The inner shell of a toy robot's left leg carries the leg on the hip's lever and closes against an outer shell, 100,000 a year; a child may force the ankle with 70 N. From the hip axis at the plane between the shells, the lever's tapered 8 mm square reaches from 9.7 mm inward to 5 mm outward and takes a 2.2 mm screw from outside, the ankle's 2.5 mm pin lies 64 mm below, and the boot's ear stands 15.5 mm inward there. A link 3 mm thick runs down inside, centred on that plane: its 4.8 mm sleeve leaves inward 8 mm behind and 5 mm below the hip, its foot turns on a boot post about 5 mm across, 8 mm behind and 69 mm below, and both move 1.3 mm each way; the outer shell has screw bosses 5 mm ahead and 11 mm below, and 4 mm ahead and 47 mm below.

All the leg's load enters at the square: 70 N at 64 mm is 4.5 N m. This shell therefore holds the square over almost its whole length, in a 12.6 mm boss that reaches 6.2 mm past the joint and plugs into the outer shell. The pressure on the socket's faces stays near 15 MPa. A 1.2 mm floor takes the screw's pull, and three ribs spread the load into the wall.

At the ankle a 6 mm boss runs out to within 0.2 mm of the boot's ear, so the boot can't wander sideways. The link's sleeve gets a slot 5.3 mm wide, and the boot's post an 8.6 mm opening, both with room for the swing. Two ribs keep the link from leaning inward.

The shell is ABS, injection moulded with a 1.2 mm wall. Every opening lies along the pull, so two plates suffice. The screw heads sink into wells on this side, where the other leg hides them.

The model, in CadQuery:

```python
"""Left leg inner. The origin lies in the plane between the shells, 88 mm below the hip axis; -x is inward, -y ahead and +z up."""

import math
import cadquery as cq

WALL = 1.2
RIB = 0.95
DRAFT, SKIN_DRAFT, CORE_DRAFT = 0.7, 1.2, 0.6
FAR = 34  # beyond every skin, measured from its parting plane
PLAY = 0.2  # gap to the boot's ear, and from the link to its guide ribs
LEAD = 0.5  # chamfer on the end of the boss that plugs into the outer shell
CLEAR_D = 2.4
WELL_D, WELL_BOSS_D = 4.8, 6.8
SPIGOT_D, SPIGOT_H, WELL_FLOOR = 3.8, 0.6, 1.8
CRANK_Z = 108
HIP_Z = 88
KNEE_Z = 61
ANKLE_Z = 24
LEG_X = 27
THROW = 2.8
LINK_BACK, LINK_DOWN = 8, 5  # the levelling link's pivots from hip and ankle
HIP_SWING = math.degrees(math.asin(THROW / (CRANK_Z - HIP_Z)))
# Forms: rows of z, y from and to, x from and to, and the fullness of each side; then the edge radius of a closed start and end
THIGH = ([(62, -14.6, 13.6, -13.4, 12.6, 2.8, 2.7), (70, -14.4, 13.7, -12.8, 12.3, 2.9, 2.7), (76.5, -13.9, 13.7, -9.6, 11.5, 3.2, 2.7),
          (83, -13.2, 13.7, -9.5, 10.6, 3.5, 2.7), (99.5, -11.8, 12, -9.4, 9.3, 3.5, 2.7)], 1.8, 6.5)
SHIN = ([(20.5, -13.2, 13.8, -14.3, 16.6, 2.6, 2.6), (29, -14.7, 15.4, -14.9, 17.6, 2.6, 2.6), (36, -14, 15.2, -14.5, 17.2, 2.6, 2.6),
         (44, -12.6, 14, -13.7, 15.2, 2.6, 2.6), (52, -11.8, 13, -12.9, 12.8, 2.6, 2.6), (58, -12.2, 12.9, -12.2, 11.8, 2.6, 2.6),
         (66, -12.3, 12.8, -11.5, 11.2, 2.6, 2.6)], None, None)
KNEE_DISC = [(8, 6.8), (14.7, 6.6), (15.4, 5.9), (15.5, 4.4), (14.9, 4), (15.1, 0.8)]
KNEE_LIP, KNEE_LIP_H = [(-18, 55.2), (-4, 56.4), (-4, 59.6), (-18, 58.8)], 1.5
KNEE_BLOCK, KNEE_BLOCK_H, KNEE_BLOCK_X = [(-18, 58), (-4, 58), (-4, 63), (-18, 63)], 2, 5
LEG_SCREWS = [(-5, 77), (-4, 41)]
KEY_W, KEY_R, KEY_BOSS_D, KEY_END = 8, 1, 12.6, 32  # the leg lever's square, in a boss that both halves hold
LINK_T = 3
LINK_GUIDES_Z = (46, 71)
LINK_SLEEVE_D = 4.8
SHIN_OPENING_X = -15.5
ANKLE_PIN_D = 2.5

HIP_AT = (0, HIP_Z)
ROD_AT = (LINK_BACK, HIP_Z - LINK_DOWN)
ANKLE_AT, LINK_FOOT_AT = (0, ANKLE_Z), (LINK_BACK, ANKLE_Z - LINK_DOWN)
KEY_FLOOR = KEY_END - LEG_X


def step_from(point, distance, angle):
    return point[0] + distance * math.cos(math.radians(angle)), point[1] + distance * math.sin(math.radians(angle))


def section(z, y0, y1, x, power, slope, tilt, base):
    """The inner half of a superellipse at z. For draft, its flanks lean in from the parting by slope and its plane by tilt."""
    middle, half, high = (y0 + y1) / 2, (y1 - y0) / 2, x - base
    lean = min(slope * abs(high), 0.6 * half)
    fine = []
    for k in range(401):
        t = k * math.pi / 400
        rise = abs(math.sin(t)) ** (2 / power) if 0 < k < 400 else 0
        y = middle + (half - lean * rise) * math.copysign(abs(math.cos(t)) ** (2 / power), math.cos(t))
        fine.append(cq.Vector(base + high * rise, y, z + tilt * abs(high) * rise))
    run = [0]
    for p, q in zip(fine, fine[1:]):
        run.append(run[-1] + (q - p).Length)
    points, i = [fine[0]], 0
    for k in range(1, 12):
        s = run[-1] * k / 12
        while run[i + 1] <= s:
            i += 1
        points.append(fine[i] + (fine[i + 1] - fine[i]) * ((s - run[i]) / (run[i + 1] - run[i])))
    points.append(fine[-1])
    ways = [cq.Vector(way * high, -lean, way * tilt * abs(high)).normalized() * (run[-1] / 12) for way in (1, -1)]
    curve = cq.Edge.makeSpline(points, tangents=ways, parameters=list(range(13)), scale=False)
    return cq.Wire.assembleEdges([curve, cq.Edge.makeLine(cq.Vector(base, y0, z), cq.Vector(base, y1, z))])


def closing(row, depth):
    """Rows that close an end flat, with an edge of radius depth."""
    a, b0, b1, c0, c1, *fullness = row
    rows = []
    for f in (0.14, 0.22, 0.3, 0.4, 0.5, 0.6, 0.7, 0.8, 0.87, 0.93, 0.97, 0.99, 1):
        edge = abs(depth) * (1 - f)
        rows.append((a + depth * (1 - math.sqrt(1 - f * f)), b0 + edge, b1 - edge, c0 + edge, c1 - edge, *fullness))
    return rows


def evenly(rows):
    """Rows at even steps, on curves that pass through the given ones without overshoot."""
    steps = [math.hypot(q[0] - p[0], max(abs(v - u) for u, v in zip(p[1:5], q[1:5]))) for p, q in zip(rows, rows[1:])]
    rates = [[(v - u) / h for u, v in zip(p, q)] for p, q, h in zip(rows, rows[1:], steps)]
    slopes = [rates[0], *([2 * u * v / (u + v) if u * v > 0 else 0 for u, v in zip(p, q)] for p, q in zip(rates, rates[1:])), rates[-1]]
    out, count = [], min(max(round(sum(steps) / 2.5), 14), 32)
    for i in range(count):
        s, k = i * sum(steps) / (count - 1), 0
        while k < len(steps) - 1 and s > steps[k]:
            s, k = s - steps[k], k + 1
        t, h = s / steps[k], steps[k]
        out.append([(1 + 2 * t) * (1 - t) ** 2 * p + t * (1 - t) ** 2 * h * u + t * t * (3 - 2 * t) * q + t * t * (t - 1) * h * v
                    for p, q, u, v in zip(rows[k], rows[k + 1], slopes[k], slopes[k + 1])])
    return out


def slope(rows, k, i):
    """How fast column i changes with height near row k."""
    p, q = rows[max(k - 1, 0)], rows[min(k + 1, len(rows) - 1)]
    return (q[i] - p[i]) / (q[0] - p[0])


def body(form, inset=0, past=0):
    """The lofted inner half of a form, less inset all round. A room runs past the parting and past open ends."""
    given, start, end = form
    rows = [(r[0], *(r[i] + inset * math.hypot(1, slope(given, k, i)) * (1 if i % 2 else -1) for i in range(1, 5)), *r[5:])
            for k, r in enumerate(given)]
    for way, radius in ((1, start), (-1, end)):
        first, *rest = rows[::way]
        first = (first[0] + way * (inset if radius else -past), *first[1:])
        rows = ((closing(first, way * max(radius - inset, 1)) if radius else [first]) + rest)[::way]
    rows = evenly(rows)
    draft = math.tan(math.radians(SKIN_DRAFT))
    wires = []
    for k, r in enumerate(rows):
        steep = min(math.hypot(1, max(abs(slope(rows, k, i)) for i in (1, 2))), 4)
        wires.append(section(*r[:4], r[5], draft * steep, draft * (1 - 2 * k / (len(rows) - 1)), past))
    return cq.Workplane(obj=cq.Solid.makeLoft(wires))


def room(form, inset=WALL):
    return body(form, inset, 0.6)


def grown(outline, by):
    """An outline whose sides are moved outward."""
    turn = math.copysign(1, sum(p[0] * q[1] - p[1] * q[0] for p, q in zip(outline, outline[1:] + outline[:1])))
    normal = lambda p, q: (turn * (q[1] - p[1]) / math.dist(p, q), turn * (p[0] - q[0]) / math.dist(p, q))
    out = []
    for o, p, q in zip(outline[-1:] + outline[:-1], outline, outline[1:] + outline[:1]):
        m, n = normal(o, p), normal(p, q)
        k = by / (1 + m[0] * n[0] + m[1] * n[1])
        out.append((p[0] + k * (m[0] + n[0]), p[1] + k * (m[1] + n[1])))
    return out


def strip(p, q, width, beyond=0):
    """The outline of a bar from p to q."""
    way = math.degrees(math.atan2(q[1] - p[1], q[0] - p[0]))
    p, q = step_from(p, -beyond, way), step_from(q, beyond, way)
    return [step_from(p, width / 2, way - 90), step_from(q, width / 2, way - 90), step_from(q, width / 2, way + 90), step_from(p, width / 2, way + 90)]


def prism(outline, start, end, draft=DRAFT):
    """An extrusion along x that narrows from start to end by draft, or widens if this is negative."""
    lean = abs(end - start) * math.tan(math.radians(draft))
    return (
        cq.Workplane("YZ", origin=(start, 0, 0))
        .polyline(outline).close()
        .workplane(offset=end - start)
        .polyline(grown(outline, -lean)).close()
        .loft(ruled=True)
    )


def turned(at, profile, way=1):
    """A solid of revolution about an axis along x through at; the profile is (along, radius)."""
    spots = [(profile[0][0], 0), *profile, (profile[-1][0], 0)]
    return (
        cq.Workplane(cq.Plane(origin=(0, *at), xDir=(1, 0, 0), normal=(0, -0.8, 0.6)))
        .polyline([(way * a, r) for a, r in spots]).close()
        .revolve(360, (0, 0, 0), (1, 0, 0))
    )


def post(at, d, start, end, draft=0):
    """A round post or core pin along x, d across at start."""
    return turned(at, [(start, d / 2), (end, d / 2 - abs(end - start) * math.tan(math.radians(draft)))])


def relief(form, height, outline, reach=FAR):
    """A panel that stands out from a form's skin."""
    return body(form, -height).intersect(prism(outline, 0, -reach))


def well(at):
    """Spigot seat, clearance hole and the well for a screw's head and driver."""
    rim = WELL_D / 2 + FAR * math.tan(math.radians(0.6))
    return turned(at, [(-1, SPIGOT_D / 2 + 0.15), (SPIGOT_H, SPIGOT_D / 2 + 0.1), (SPIGOT_H, CLEAR_D / 2), (WELL_FLOOR, CLEAR_D / 2), (WELL_FLOOR, WELL_D / 2), (FAR + 2, rim)], -1)


def rib(p, q, start=1, thick=RIB):
    """A rib from near the parting to the wall."""
    return prism(strip(p, q, thick), start, -FAR, -0.55)


def key_square(grow=0):
    return cq.Sketch().rect(KEY_W + 2 * grow, KEY_W + 2 * grow).vertices().fillet(KEY_R)


def key_hole():
    depth = KEY_FLOOR + FAR
    return (
        cq.Workplane("YZ", origin=(KEY_FLOOR, 0, HIP_Z))
        .placeSketch(
            key_square(0.03),
            key_square(0.03 + depth * math.tan(math.radians(0.55))).moved(cq.Location(cq.Vector(0, 0, -depth))),
        )
        .loft(ruled=True)
    )


def sleeve_slot():
    """The slot of the link's sleeve."""
    reach, way = math.dist(HIP_AT, ROD_AT), math.degrees(math.atan2(-LINK_DOWN, LINK_BACK))
    ends = [step_from(HIP_AT, reach, way + turn * HIP_SWING) for turn in (-1, 1)]
    return (
        cq.Workplane("YZ", origin=(-2, 0, 0))
        .polyline(strip(*ends, LINK_SLEEVE_D + 0.5, LINK_SLEEVE_D / 2 + 0.25)).close()
        .extrude(2 - FAR)
        .edges("|X").fillet(2.2)
    )


shell = (
    body(THIGH)
    .union(body(SHIN))
    .union(relief(SHIN, KNEE_LIP_H, KNEE_LIP))
    .union(turned((0, KNEE_Z), KNEE_DISC, -1))
    .union(post(ANKLE_AT, 6, SHIN_OPENING_X + PLAY, -10, -1))
    .union(relief(SHIN, KNEE_BLOCK_H, KNEE_BLOCK, KNEE_BLOCK_X))
)

# The room inside, less the bosses and ribs that stand in it
cavity = room(THIGH).union(room(SHIN)).union(post((0, KNEE_Z), 10.4, -5, -13.4, 1))
for at in LEG_SCREWS:
    cavity = cavity.cut(post(at, WELL_BOSS_D, 1, -FAR, -0.6))
cavity = cavity.cut(post(ANKLE_AT, 5.6, -9, -FAR, -0.6))
for z in LINK_GUIDES_Z:
    cavity = cavity.cut(rib((4, z), (16, z), -(LINK_T / 2 + PLAY), 1.1))
for end in ((0, HIP_Z + 14), (-16, HIP_Z), LEG_SCREWS[0]):
    cavity = cavity.cut(rib(HIP_AT, end))
shell = shell.cut(cavity)

# The key's boss, which plugs into the outer shell
boss_end, boss_r = KEY_FLOOR + WALL, KEY_BOSS_D / 2
shell = shell.union(turned(HIP_AT, [(boss_end, boss_r - LEAD), (boss_end - LEAD, boss_r - 0.03), (THIGH[0][-1][3] + 0.7, boss_r + 0.16)]))
for at in LEG_SCREWS:
    shell = shell.cut(well(at))
shell = shell.cut(key_hole()).cut(post(HIP_AT, CLEAR_D, 0, boss_end + 1))

# The ankle pin's bearing, room for the link's lower pivot, and the slot of the link's sleeve
result = (
    shell
    .cut(post(ANKLE_AT, ANKLE_PIN_D + 0.4, -7, -20, CORE_DRAFT))
    .cut(post(LINK_FOOT_AT, 8.6, 1, -FAR, 0.6))
    .cut(sleeve_slot())
)
```
